The valves on a robot's forearm need a cover against oil mist and knocks, and this part forms its two ends and its top; two flat 1.5 mm sheets, cut to its profile, will close the long sides, 110 mm apart over their outer faces, but for a 36 × 74 mm window at the pressure switch and an 18 mm hole for leads, both in the +y sheet. From the centre of the floor plate, which is 336 × 112 mm, the contents reach from x −138 to 79 mm and stand up to 60 mm high, with a pressure switch 72 mm high between x −64 and −34, and M4 threads wait at (±161.5, ±38). A wiring harness, three leads and an air hose of 6 to 8 mm each, comes in through the +x end, 18 mm off centre toward +y and 24 mm up, in a grommet for a 30 mm hole in a 1.5 mm panel, and has to stay in place when the cover is lifted off; 300 covers are built a year.

One strip can make feet, ends and top, which leaves only the two long seams to weld. It is 1.5 mm DC01, laser-cut, brushed and bent six times, from the ends inward. After TIG welding the box is powder-coated whole.

The strip is 107 mm wide, so two 1.5 mm sides bring the box to 110 mm. The profile is 304 mm long and 84 mm high, which leaves 10.5 mm over the pressure switch. Sloping corners of 35 × 35 mm join ends and top; the contents stay clear of them.

Each end turns out into a 16 mm foot with two 4.5 mm holes, so the screws are reached from above, outside the box. The harness hole is 30 mm. A 24 mm slot runs from it down through the wall and the foot, so the cover lifts off without unplugging anything, once the grommet, which is too wide for the slot, is pushed out of its hole and 20 mm back along the harness, clear of the foot. Left open, the slot, the window and the hole in the +y sheet would let in oil mist, through 26 cm² at the window alone, so all are closed after coating. A block of closed-cell NBR foam, 26 mm wide, 10 mm thick and 12 mm high, is stuck on the floor plate, astride the line of the end wall; the slot squeezes its sides, and the grommet, whose hole begins 9 mm up, presses on its top. A clear polyester pane, 46 × 82 × 1 mm, is taped over the window from outside, 1 mm above the sheet's lower edge, and laps the sheet by 3 mm or more; the switch is read through it, and set with the cover off. A blind NBR grommet fills the 18 mm hole, and is pierced when leads are run through it. The harness's leads and hose leave 330 to 420 mm² of their grommet's 26 mm bore free, so five strips of the same foam, 10 × 10 × 20 mm, are pushed in between them, and pulled out before the grommet is slid back. That leaves mist no open way through the cover itself. The floor plate's own cable port, down into the forearm, stays open, because the vacuum generator in the box needs it for its exhaust.

The model, in build123d:

```python
"""Box band. Feet, end walls, slopes and top of the valve box, bent from one strip."""

import math
from collections import namedtuple
from build123d import *

def polar(r, angle, about=(0, 0)):
    return (about[0] + r * math.cos(math.radians(angle)), about[1] + r * math.sin(math.radians(angle)))


def corners_of(a, b, about=(0, 0)):
    return [(about[0] + i * a, about[1] + j * b) for i, j in ((1, 1), (-1, 1), (-1, -1), (1, -1))]


LEAD = 0.5  # lead-in chamfer of bored seats, of which this part has none
CLEAR = {3: 3.4, 4: 4.5, 5: 5.5, 6: 6.6, 8: 9, 10: 11, 12: 13.5}
BOX, BOX_AT, BOX_CORNER, BOX_T, BOX_FOOT = (304, 110, 84), (-329, -18), 35, 1.5, 16
FOOT_SCREWS = corners_of(BOX[0] / 2 + 9.5, 38, BOX_AT)
BOX_ENTRY, BOX_ENTRY_D, BOX_SLOT = (0, 24), 30, 24  # (y, height) in the +x end; y, as in BOX_AT, counts from the forearm's middle, 18 mm from the box's; a slot under it lets the box lift off the harness, and a foam block on the floor plate fills it
WAYS = {"+X": (1, 0, 0), "-X": (-1, 0, 0), "+Y": (0, 1, 0), "-Y": (0, -1, 0), "+Z": (0, 0, 1), "-Z": (0, 0, -1)}


def side(y):
    """A sketch plane for (x, z) at y. It faces -y."""
    return Plane.XZ.offset(-y)


def level(z):
    return Plane.XY.offset(z)


def spans(circles, inset=0):
    """The straights of a belt run anticlockwise round circles (x, y, r); it passes inside those with a negative r."""
    out = []
    for (x0, y0, r0), (x1, y1, r1) in zip(circles, circles[1:] + circles[:1]):
        way = math.degrees(math.atan2(y1 - y0, x1 - x0) - math.asin((r1 - r0) / math.hypot(x1 - x0, y1 - y0)))
        out.append((polar(r0 - inset, way - 90, (x0, y0)), polar(r1 - inset, way - 90, (x1, y1)), way))
    return out


def belt(circles, inset=0):
    """The face inside that belt."""
    runs, edges = spans(circles, inset), []
    for (x, y, r), (_, start, way_in), (end, stop, way_out) in zip(circles, runs[-1:] + runs, runs):
        if r:
            turn = (way_out - way_in) % 360 if r > 0 else -((way_in - way_out) % 360)
            edges.append(Edge.make_three_point_arc(start, polar(r - inset, way_in + turn / 2 - 90, (x, y)), end))
        edges.append(Edge.make_line(end, stop))
    return Face(Wire(edges))


def rounded(points):
    """The circles of an anticlockwise polygon with rounded corners (x, y, radius)."""
    out = []
    for a, (x, y, r), b in zip(points[-1:] + points, points, points[1:] + points[:1]):
        way = math.degrees(math.atan2(y - a[1], x - a[0]))
        turn = (math.degrees(math.atan2(b[1] - y, b[0] - x)) - way + 180) % 360 - 180
        out.append((*polar(r / math.cos(math.radians(turn / 2)), way + turn / 2 + math.copysign(90, turn), (x, y)), math.copysign(r, turn)))
    return out


def pad(w, h, r, at=(0, 0)):
    return [(*spot, r) for spot in corners_of(w / 2 - r, h / 2 - r, at)]


def point(face, at, spot):
    """The point at a spot of the plane that lies square to face, at the coordinate at."""
    out = list(spot)
    out.insert("XYZ".index(face[1]), at)
    return Vector(*out)


Cut = namedtuple("Cut", "name kind face at spots d depth more")


def drilled(name, face, at, spots, d, depth, through=True):
    return Cut(name, "drill", face, at, spots, d, depth, {"through": through})


def machine(cuts):
    tools = []
    for cut in cuts:
        inward = -Vector(WAYS[cut.face])
        for spot in cut.spots:
            top = point(cut.face, cut.at, spot)
            if cut.kind == "flat":
                plane = {"X": Plane.YZ.offset, "Y": side, "Z": level}[cut.face[1]](cut.at)
                tools.append(Solid.extrude(plane * belt(pad(*cut.d, spot)), inward * cut.depth))
                continue
            r, core, lead = cut.d / 2, cut.more.get("island", 0) / 2, LEAD * cut.more.get("seat", False)
            profile = [(core + lead, 0), (r + lead, 0), (r, lead), (r, cut.depth), (core, cut.depth), (core, lead)] if core else [(0, 0), (r + lead, 0), (r, lead), (r, cut.depth), (0, cut.depth)]
            if core:
                profile[0] = (core - lead, 0)
            if cut.kind == "tap" and not cut.more["through"]:
                pilot, floor = r - cut.more["pitch"] / 2, cut.depth + 2.5 * cut.more["pitch"]
                profile[-1:] = [(pilot, cut.depth), (pilot, floor), (0, floor)]
            if cut.kind == "drill" and not cut.more["through"]:  # the drill's point
                profile[-1] = (0, cut.depth + 0.3 * cut.d)
            if cut.kind == "ream" and not cut.more["through"]:  # the drill goes deeper than the reamer
                pilot = r - (0.1 if cut.d < 12 else 0.15)
                profile[-1:] = [(pilot, cut.depth), (pilot, cut.depth + 1), (0, cut.depth + 1)]
            section = Face(Wire.make_polygon(list(dict.fromkeys(profile))))
            tools.append(Plane(top, z_dir=inward) * Solid.revolve(Plane.XZ * section, 360, Axis.Z))
    if tools:
        add(tools, mode=Mode.SUBTRACT)


def shifted(spots, by):
    return [(a + by[0], b + by[1]) for a, b in spots]


BAND_W = BOX[1] - 2 * BOX_T


def block(x, y, z, edge=2, mode=Mode.ADD):
    """A box between the pairs of coordinates, with its edges eased."""
    box = Solid.make_box(x[1] - x[0], y[1] - y[0], z[1] - z[0], Plane((x[0], y[0], z[0])))
    add(box.chamfer(edge, None, box.edges()) if edge else box, mode=mode)


t, half, nick = BOX_T, BOX[0] / 2, BOX_T * math.tan(math.radians(22.5))
outer = [(half + BOX_FOOT, 0, 0), (half + BOX_FOOT, t, 0), (half, t, t), (half, BOX[2] - BOX_CORNER, 2 * t), (half - BOX_CORNER, BOX[2], 2 * t)]
inner = [(half - BOX_CORNER - nick, BOX[2] - t, t), (half - t, BOX[2] - BOX_CORNER - nick, t), (half - t, 0, 2 * t)]
mirrored = lambda points: [(-x, z, r) for x, z, r in points[::-1]]
with BuildPart() as band:
    extrude(side(BAND_W / 2) * belt(rounded(outer + mirrored(outer) + mirrored(inner) + inner)), BAND_W, dir=(0, -1, 0))
    machine([drilled("feet", "+Z", t, shifted(FOOT_SCREWS, (-BOX_AT[0], -BOX_AT[1])), CLEAR[4], t), drilled("harness entry", "+X", half, [(BOX_ENTRY[0] - BOX_AT[1], BOX_ENTRY[1])], BOX_ENTRY_D, t)])
    block((half - 2 * t, half + BOX_FOOT), [BOX_ENTRY[0] - BOX_AT[1] + way * BOX_SLOT / 2 for way in (-1, 1)], (0, BOX_ENTRY[1]), 0, Mode.SUBTRACT)

result = band.part
```
